Every tool on this hired-out welding robot bolts to one face, which must follow ISO 9409-1-40-4-M6: a 50 mm spigot, a 25 mm recess, and four M6 threads and a 6 mm pin hole on a 40 circle. Tools will be changed often and roughly.

Behind it is the last reducer's output, 42 across, with six M4 threads on a 17 circle; take its end face as datum. A fixed bearing ring, 56 across, ends 6 behind the datum; the heads of its twelve M3 screws, on a 49 circle, stand 3 proud of it. The tool face should stand no more than 16 in front, since the wrist drive has little torque to spare. A hard stop puts 450 N on the load, 100 mm in front of the tool face. A 4 mm gauge must be able to set the flange's zero position from behind; it lies in a notch in the ring's rim, which is opposite the pin hole at zero. 300 a year.

Frequent tool changes wear threads and pin holes, so the flange is C45 steel. It is turned, then milled, drilled, tapped and reamed.

The tool face stands 14 in front of the datum. A 42 mm recess, 1.5 deep, centres the flange on the reducer, and its rim clears the ring's screw heads by 1.5. Six M4 screws on the 17 circle have their heads sunk into the floor of the standard 25 mm recess, so the tool face stays clear. With only 4 mm under the heads, their pressure reaches out to a radius of about 14. At 4 kN each they keep the joint closed there up to about 24,000 × 14 / 4 = 84 N m; the hard stop gives 450 × 0.114 = 51 N m.

The body behind the spigot is 55 across. The pin hole leaves only 2 mm of wall in the 4 mm high spigot, so it runs on into the body, 10 deep in all, where the wall is 4.5. The M6 threads are 8 deep. A 4 mm notch in the rear rim, opposite the pin hole, takes the zero gauge.

The model, in build123d:

```python
"""Tool flange. z runs from the wrist centre toward the tool; the datum, the end face of the reducer's output, is at z = 104."""

import math
from typing import NamedTuple
from build123d import *

FLANGE_FACE = 118  # wrist centre to the tool flange
LEAD_IN = 0.6  # chamfer at the mouth of a seat
FIT = 0.02
PITCH = {3: 0.5, 4: 0.7, 5: 0.8, 6: 1, 8: 1.25, 10: 1.5, 12: 1.75, 14: 1, 16: 2, 20: 1.5, 32: 1.5}
CLEARANCE = {3: 3.4, 4: 4.5, 5: 5.5, 6: 6.6, 8: 9, 10: 11, 12: 13}
NOTCH, NOTCH_DEEP = 4, 3  # at an axis's zero a gauge of this width drops into a notch, or a pin hole, of both its links


def point(axis, level, a=0, b=0):
    return {"X": (level, a, b), "Y": (a, level, b), "Z": (a, b, level)}[axis[-1]]


def sign(up):
    return -1 if up[0] == "-" else 1


def seat(up, level, a=0, b=0, turn=0):
    """A place whose z points along up, and whose x is turned from a toward b."""
    return Plane(point(up, level, a, b), x_dir=point(up, 0, *polar(1, turn)), z_dir=point(up, sign(up))).location


def polar(radius, angle, centre=(0, 0)):
    return centre[0] + radius * math.cos(math.radians(angle)), centre[1] + radius * math.sin(math.radians(angle))


def bolt_circle(diameter, count, start=0, centre=(0, 0)):
    return [polar(diameter / 2, start + 360 * k / count, centre) for k in range(count)]


def rectangle(a0, b0, a1, b1, radius=0):
    return [(a0, b0, radius), (a1, b0, radius), (a1, b1, radius), (a0, b1, radius)]


def turned_by(corners, angle, centre=(0, 0)):
    return [(*polar(math.hypot(c[0], c[1]), angle + math.degrees(math.atan2(c[1], c[0])), centre), *c[2:]) for c in corners]


def turns(corners):
    """For each corner: its place, its radius, the way in, the way out and the angle that the outline turns by."""
    spots = [complex(*c[:2]) for c in corners]
    for k, c in enumerate(corners):
        into, out = spots[k] - spots[k - 1], spots[(k + 1) % len(spots)] - spots[k]
        into, out = into / abs(into), out / abs(out)
        yield spots[k], c[2] if len(c) > 2 else 0, into, out, math.atan2((out / into).imag, (out / into).real)


def segments(corners):
    """Lines (start, end) and arcs (start, end, middle, centre, turn) of an outline, as complex numbers."""
    bends, found = [], []
    for spot, radius, into, out, angle in turns(corners):
        leg = radius * math.tan(abs(angle) / 2)
        start, end = spot - leg * into, spot + leg * out
        centre = start + 1j * into * math.copysign(radius, angle)
        bends.append((start, end, centre + (start - centre) * complex(math.cos(angle / 2), math.sin(angle / 2)), centre, angle))
    for bend, following in zip(bends, bends[1:] + bends[:1]):
        if abs(bend[1] - bend[0]) > 1e-6:
            found.append(bend)
        if abs(following[0] - bend[1]) > 1e-6:
            found.append((bend[1], following[0]))
    return found


def face_through(corners, place):
    edges = []
    for segment in segments(corners):
        start, end, *middle = [place(p.real, p.imag) for p in segment[:3]]
        edges.append(Edge.make_three_point_arc(start, *middle, end) if middle else Edge.make_line(start, end))
    return Face(Wire(edges))


def sketch(axis, level, corners):
    return face_through(corners, lambda a, b: point(axis, level, a, b))


def prism(axis, corners, start, end, mode=Mode.ADD):
    """An outline extruded between two levels."""
    return extrude(sketch(axis, start, corners), amount=abs(end - start), dir=point(axis, math.copysign(1, end - start)), mode=mode)


def revolved(axis, profile, centre=(0, 0), mode=Mode.ADD):
    """A profile of corners (radius, level) revolved about an axis through centre."""
    half = face_through(profile, lambda r, level: point(axis, level, centre[0] + r, centre[1]))
    return revolve(half, Axis(point(axis, 0, *centre), point(axis, 1)), mode=mode)


def stepped(*steps, bore=0):
    """The profile of a round piece from its steps (diameter, from, to)."""
    return [(bore / 2, steps[0][1]), *[(d / 2, level) for d, *ends in steps for level in ends], (bore / 2, steps[-1][2])]


def broken(profile, size=0.5):
    """A profile with its square outside edges chamfered."""
    hand, corners = math.copysign(1, sum(t[4] for t in turns(profile))), []
    for spot, radius, into, out, angle in turns(profile):
        if spot.real > 0 and not radius and abs(angle * hand - math.pi / 2) < 0.01:
            corners += [(p.real, p.imag) for p in (spot - size * into, spot + size * out)]
        else:
            corners.append((spot.real, spot.imag, radius))
    return corners


class Holes(NamedTuple):
    """Holes drilled into a face that looks along up. kind: through, blind, reamed, tapped or tapped through. sink: a counterbore's diameter and depth.

    frame: where slanted holes lie in their piece."""

    up: str
    level: float
    at: list
    d: float
    depth: float
    kind: str = "through"
    sink: tuple = ()
    frame: Location = Location()

    @property
    def drill(self):
        return round(self.d - PITCH[self.d] + 0.01, 1) if "tapped" in self.kind else self.d

    @property
    def drilled(self):
        return self.depth + {"tapped": 3 * PITCH.get(self.d, 0), "reamed": 1.5}.get(self.kind, 0)

    def heads(self, lift=0):
        """Where the screws' heads bear."""
        level = self.level + sign(self.up) * (lift - (self.sink[1] if self.sink else 0))
        return [self.frame * seat(self.up, level, a, b) for a, b in self.at]

    def threads(self):
        end = self.level - sign(self.up) * self.depth
        return [{"male": False, "d": self.d, "pitch": PITCH[self.d], "from": point(self.up, self.level, *at), "to": point(self.up, end, *at)} for at in self.at]


class Bore(NamedTuple):
    """A round seat cut from top to floor; a fit has a lead-in."""

    up: str
    top: float
    floor: float
    d: float
    centre: tuple = (0, 0)
    fit: bool = True


class Pocket(NamedTuple):
    """An outline cleared from top to floor."""

    up: str
    top: float
    floor: float
    corners: list


def zero_notch(up, level, angle, inner, rim, centre=(0, 0)):
    """A notch across a machined rim, inward to a radius."""
    return Pocket(up, level, level - sign(up) * NOTCH_DEEP, turned_by(rectangle(inner, -NOTCH / 2, rim + 8, NOTCH / 2, NOTCH / 2), angle, centre))


def cut(*features):
    """Takes holes, bores and pockets out of the piece that is being built."""
    for f in features:
        if isinstance(f, Pocket):
            prism(f.up, f.corners, f.floor, f.top, Mode.SUBTRACT)
        elif isinstance(f, Bore):
            r, out = f.d / 2, sign(f.up)
            mouth = [(r, f.top - out * LEAD_IN), (r + LEAD_IN, f.top)] if f.fit else [(r, f.top)]
            revolved(f.up, [(0, f.floor), (r, f.floor), *mouth, (0, f.top)], f.centre, Mode.SUBTRACT)
        else:
            r, core = f.d / 2, f.drill / 2
            mouth = [(0, 0), (f.sink[0] / 2, 0), (f.sink[0] / 2, -f.sink[1]), (r, -f.sink[1])] if f.sink else [(0, 0), (r, 0)]
            run_out = [(core, -f.depth), (core, -f.drilled)] if f.kind == "tapped" else []
            tip = (0, -f.depth) if "through" in f.kind else (0, -f.drilled - core * math.tan(math.radians(31 if f.kind == "blind" else 20)))
            tool = revolved("Z", [*mouth, (r, -f.drilled if f.kind == "reamed" else -f.depth), *run_out, tip], mode=Mode.PRIVATE)
            with Locations(*[f.frame * seat(f.up, f.level, *at) for at in f.at]):
                add(tool, mode=Mode.SUBTRACT)


def round_piece(profile, *holes):
    """A piece turned about z, then drilled."""
    with BuildPart() as piece:
        revolved("Z", profile)
        cut(*holes)
    return piece.part


def hollow(outside, inside, edge=0.5):
    """The profile of a ring from the steps (diameter, from, to) of its outside and of its bore."""
    return broken(stepped(*outside)[1:-1] + stepped(*inside)[-2:0:-1], edge)


def through(spots, screw, thickness, top=None, sink=()):
    return Holes("+Z", thickness if top is None else top, spots, CLEARANCE[screw], thickness, sink=sink)


OUTPUT_6_FACE = 104
OUTPUT_6 = 42
OUTPUT_6_CIRCLE = 17
ISO_SPIGOT, ISO_RECESS, ISO_CIRCLE, ISO_PIN = 50, 25, 40, 6
TOOL_FLANGE = hollow([(55, OUTPUT_6_FACE - 1.5, FLANGE_FACE - 4), (ISO_SPIGOT - FIT, FLANGE_FACE - 4, FLANGE_FACE)],
                     [(OUTPUT_6, OUTPUT_6_FACE - 1.5, OUTPUT_6_FACE), (0, OUTPUT_6_FACE, FLANGE_FACE - 6), (ISO_RECESS, FLANGE_FACE - 6, FLANGE_FACE)], 0.4)
TOOL_FLANGE_HOLES = through(bolt_circle(OUTPUT_6_CIRCLE, 6, 30), 4, FLANGE_FACE - 6 - OUTPUT_6_FACE, FLANGE_FACE - 6, (7.5, 4))
TOOL_TAPS = Holes("+Z", FLANGE_FACE, bolt_circle(ISO_CIRCLE, 4, 45), 6, 8, "tapped")
TOOL_PIN_HOLE = Holes("+Z", FLANGE_FACE, [(ISO_CIRCLE / 2, 0)], ISO_PIN, 10, "reamed")  # it runs on under the spigot, into the thicker body
FLANGE_NOTCH = zero_notch("-Z", OUTPUT_6_FACE - 1.5, 180, 23.5, 27.5)

result = round_piece(TOOL_FLANGE, TOOL_FLANGE_HOLES, TOOL_TAPS, TOOL_PIN_HOLE, FLANGE_NOTCH)
```
